Pressing this large red button anywhere on its face must stop a robotic mower; it has to survive 150 N, sun and rain, and 30,000 are made a year. It rocks 4° on a rib under its rear edge, which is the datum: 11.5 mm forward and 4.5 mm up, a 4 mm pin from each side keeps it in; 21.5 mm forward, a spring of 8 mm outside and 6.4 mm inside diameter pushes up at a height of 17 mm; 48 mm forward, a 6 × 3 mm magnet must sit with its lower face 1.5 mm below the datum, over sensors. A 20 mm wide stop lies under the front edge, and the six-sided pocket round it is 88 mm wide in front, 50 mm at the rear and 61 mm long, and its rear wall stands 2.7 mm behind the datum. The panel that the button stands out of lies 10 mm above the datum there and rises 2.3° toward the front.

Because the hinge lies behind the whole face, any press turns the button the same way. The front edge moves 57.5 mm × tan 4° = 4 mm.

It is a hollow moulding with 3 mm walls, in ASA because red must last in the sun. Under a hard press the front skirt lands on the stop: 150 N over about 20 × 2 mm is 4 MPa, and neither spring nor pins carry it. A press near a side also loads the pins, which is to be tested. Two inner ribs stiffen the skirt over the rocking edge.

The side slots are 4.24 mm wide for the 4 mm pins and run along the swing. They allow 1.6 mm, while the pins need 0.9 mm. A peg centres the spring. The magnet sits in a 6.15 mm pocket at the end of a stalk, which a web ties to the front skirt.

The mould parts at the skirt, and a slide on each side cores a slot.

The part in CadQuery (millimetres):

```python
"""Stop button. Its rear skirt rocks on the pocket's rib, so that a press anywhere on its face works it.
The brief's datum, the rib's edge, lies at y = -24.5 and z = 196; forward is -y, and up is +z."""

import math
import cadquery as cq

WALL = 3.0
CONSOLE_Z = 210.2
CONSOLE_Y = -130
CONSOLE_TILT = 2.3
STOP = [(0, -82), (43, -82), (41, -56), (24, -23), (0, -23)]
STOP_TOP = [(0, -70), (31, -70), (30, -54), (19, -31), (0, -31)]
STOP_HIGH, STOP_BEVEL, STOP_BLEND = 10.5, 3, 2
STOP_PIN = (-36, 200.5)
STOP_FLOOR, STOP_SKIRT, STOP_SPRING_Y, STOP_SPRING_L, STOP_MAGNET_Y, STOP_MAGNET_Z = 190, 196, -46, 23, -72.5, 194.5
STOP_PIVOT = (-24.5, STOP_SKIRT)  # the edge that it rocks on, behind its whole face
GLUE = 0.15  # by which a pocket is wider than the magnet glued into it


def tan(degrees):
    return math.tan(math.radians(degrees))


def pin(y, d, root, tip, draft=0.5):
    """A round boss, d across at its root and narrower toward its tip."""
    high = abs(tip - root)
    way = cq.Vector(0, 0, 1 if tip > root else -1)
    return cq.Solid.makeCone(d / 2, d / 2 - high * tan(draft), high, cq.Vector(0, y, root), way)


CONSOLE_TOP = cq.Plane(origin=(0, CONSOLE_Y, CONSOLE_Z), xDir=(1, 0, 0), normal=(0, tan(CONSOLE_TILT), 1))


def console_z(y):
    return CONSOLE_Z - (y - CONSOLE_Y) * tan(CONSOLE_TILT)


def stop_plan(corners, out, radius):
    points = corners[1:-1] + [(-x, y) for x, y in corners[-2:0:-1]]
    plan = cq.Wire.makePolygon([cq.Vector(x, y, 0) for x, y in points], close=True)
    if out:
        plan = plan.offset2D(out, "intersection")[0]
    return plan.fillet2D(radius + out, plan.Vertices())


def stop_body(wall=0.0):
    def on_console(plan, z):
        return plan.moved(cq.Location(CONSOLE_TOP) * cq.Location((0, -CONSOLE_Y, z)))

    low = stop_plan(STOP, -wall, 10).moved(cq.Location((0, 0, STOP_SKIRT - wall)))
    knee = on_console(stop_plan(STOP, -0.7 - wall, 10), STOP_HIGH - STOP_BEVEL - 0.8 * wall)
    top = on_console(stop_plan(STOP_TOP, -0.2 * wall, 6), STOP_HIGH - wall)
    return cq.Workplane(obj=cq.Solid.makeLoft([low, knee, top], True))


def stop_slot(side):
    """At rest the pin lies at the slot's foot; the slot runs the way that the button swings."""
    (y, z), (pivot_y, pivot_z) = STOP_PIN, STOP_PIVOT
    way, length = cq.Vector(0, z - pivot_z, pivot_y - y).normalized(), 5.6
    origin = cq.Vector(side * 22, y, z) + way * (length / 2 - 2)
    return cq.Workplane(cq.Plane(origin, way, cq.Vector(side, 0, 0))).slot2D(length, 4.24).extrude(60)


seat, top = STOP_FLOOR + STOP_SPRING_L, console_z(STOP_SPRING_Y) + STOP_HIGH

button = (
    stop_body()
    .edges()
    .filter(lambda edge: edge.BoundingBox().zmin > STOP_SKIRT + 1)
    .fillet(STOP_BLEND)
    .cut(stop_body(WALL))
)

# Ribs over the rocking edge, the spring's seat, and the magnet's stalk with its web to the skirt
rib_y = (STOP[0][1] + STOP[-1][1]) / 2
above = (
    cq.Workplane(cq.Plane((0, STOP_PIVOT[0] - WALL, STOP_SKIRT + 1), (1, 0, 0), (0, tan(15), 1)))
    .rect(100, 200)
    .extrude(60)
)
ribs = (
    cq.Workplane("XY", origin=(0, 0, top))
    .pushPoints([(10, rib_y), (-10, rib_y)])
    .rect(1.8, STOP[-1][1] - STOP[0][1])
    .extrude(STOP_SKIRT + 1 - top, taper=0.5)
    .intersect(above)
    .intersect(stop_body(WALL / 2))
)
web = (
    cq.Workplane("XY", origin=(0, STOP_MAGNET_Y - 5, 215))
    .rect(2.4, 5)
    .extrude(STOP_SKIRT + 1 - 215, taper=0.5)
)
magnet = (
    cq.Workplane("XY", origin=(0, STOP_MAGNET_Y, STOP_MAGNET_Z))
    .circle((6 + GLUE) / 2)
    .extrude(3)
)

button = (
    button.union(ribs)
    .union(pin(STOP_SPRING_Y, 9, top - 1.5, seat, 1))
    .union(pin(STOP_SPRING_Y, 6, seat + 1, seat - 3, 3))
    .cut(pin(STOP_SPRING_Y, 3.6, seat - 3, top - 2.4, 1))
    .union(pin(STOP_MAGNET_Y, 9.4, 216.3, STOP_MAGNET_Z))
    .union(web)
    .cut(pin(STOP_MAGNET_Y, 5, STOP_MAGNET_Z, 214.5, 0.5))
    .cut(magnet)
    .cut(stop_slot(1))
    .cut(stop_slot(-1))
)

result = button
```
